Tools bolt to this part at the end of a robot arm, and users change them often. It joins the output of the last reducer to a standard tool face. Datum: the output's front face and axis.

The output is 64 mm in diameter and stands 3 mm proud of the reducer's fixed case, which is 71 mm across. It has twelve M3 threads on 57 mm.

The tool face follows ISO 9409-1-40-4-M6: four M6 threads on 40 mm, one 6 H7 dowel hole on the same circle, a 25 H7 recess and a 50 h8 rim. It may lie at most 15 mm in front of the datum.

A gauge sets the axis to zero: its blade drops into two slots 5 mm wide, one in the fixed wrist behind and one in this part's edge. Seen from the tool, this part's slot lies a quarter turn clockwise from the dowel hole.

A 12 kg payload, centred 100 mm beyond the face, pulls 353 N sideways when braked. Peak torque about the axis is 73 N·m. Expect dust and coolant spray. Make 150 a year.

Frequent tool changes wear threads and the dowel hole, so I chose C45 over aluminium. The part is turned, then drilled, tapped and reamed, and blackened.

It is 13 mm thick in front of the datum: a 6 mm recess over a 7 mm web with a 16 mm hole. The M6 threads run right through, over two diameters long.

Behind, a skirt 2 mm deep fits over the 64 mm output and centres the flange, leaving 1 mm to the fixed case. The outside is 70 mm, just within the case.

The M3 screws sit on a step 6.5 mm high, outside the 50 mm rim, with their heads sunk 3.5 mm. Their counterbores clear the rim by about 0.25 mm. At peak torque each screw must hold 73 ÷ 0.0285 ÷ 12 = 213 N.

A small slot in the step's edge takes the gauge that sets the axis to zero.

The part in CadQuery (millimetres):

```python
"""Tool flange."""

import math
import cadquery as cq

FLANGE_OUT = 145  # wrist centre to the flange face
LEAD = 0.5  # lead-in chamfers
ZERO_W = 5  # at its zero, a gauge blade drops into a slot on each side of a joint
CLEAR = 3.4
SINK = 6.5  # counterbores
DRILL_POINT = 140
OUT_D, OUT_Z, OUT_PCD, OUT_SCREWS = 64, 25, 57, 12
J6_SEAT = 107
J6_FACE = J6_SEAT + OUT_Z
FLANGE_D, ISO_RIM, ISO_RECESS, ISO_PCD, ISO_PIN = 70, 50, 25, 40, 6  # ISO 9409-1-40-4-M6

FLANGE_T = FLANGE_OUT - J6_FACE
START = -2
STEP_Z = 6.5
BORE_D = 16
RECESS_Z = FLANGE_T - 6

flange_r, rim_r = FLANGE_D / 2, (ISO_RIM - 0.02) / 2
out_r, bore_r, recess_r = OUT_D / 2, BORE_D / 2, ISO_RECESS / 2

# Half section as (radius, z), with a lead-in on every corner that stands out
outside = [
    (flange_r - LEAD, START),
    (flange_r, START + LEAD),
    (flange_r, STEP_Z - LEAD),
    (flange_r - LEAD, STEP_Z),
    (rim_r, STEP_Z),
    (rim_r, FLANGE_T - LEAD),
    (rim_r - LEAD, FLANGE_T),
]
inside = [
    (out_r + LEAD, START),
    (out_r, START + LEAD),
    (out_r, 0),
    (bore_r + LEAD, 0),
    (bore_r, LEAD),
    (bore_r, RECESS_Z - LEAD),
    (bore_r + LEAD, RECESS_Z),
    (recess_r, RECESS_Z),
    (recess_r, FLANGE_T - LEAD),
    (recess_r + LEAD, FLANGE_T),
]
piece = (
    cq.Workplane("XZ")
    .polyline(outside + inside[::-1])
    .close()
    .revolve(360, (0, 0), (0, 1))
)

# Counterbores and screw holes
piece = (
    piece.copyWorkplane(cq.Workplane("XY", origin=(0, 0, STEP_Z)))
    .polarArray(OUT_PCD / 2, 180 / OUT_SCREWS, 360, OUT_SCREWS)
    .cboreHole(CLEAR, SINK, 3.5)
)

# Tool screws
piece = (
    piece.copyWorkplane(cq.Workplane("XY", origin=(0, 0, FLANGE_T)))
    .polarArray(ISO_PCD / 2, 45, 360, 4)
    .hole(6)
)

# Dowel hole, reamed after a drill that goes deeper
pin_r, drill_r = ISO_PIN / 2, (ISO_PIN - 0.2) / 2
dowel_hole = (
    cq.Workplane("XZ", origin=(ISO_PCD / 2, 0, FLANGE_T))
    .polyline([
        (0, 0),
        (pin_r, 0),
        (pin_r, -7),
        (drill_r, -7),
        (drill_r, -7.5),
        (0, -7.5 - drill_r / math.tan(math.radians(DRILL_POINT / 2))),
    ])
    .close()
    .revolve(360, (0, 0), (0, 1))
)

# Zero slot
zero_slot = (
    cq.Workplane("XY", origin=(0, -FLANGE_D / 2 - 2, STEP_Z - 3.5))
    .box(ZERO_W, 10, 3.5 + 1, centered=(True, True, False))
    .edges("|Z")
    .fillet(2.3)
)

result = piece.cut(dowel_hole).cut(zero_slot)
```
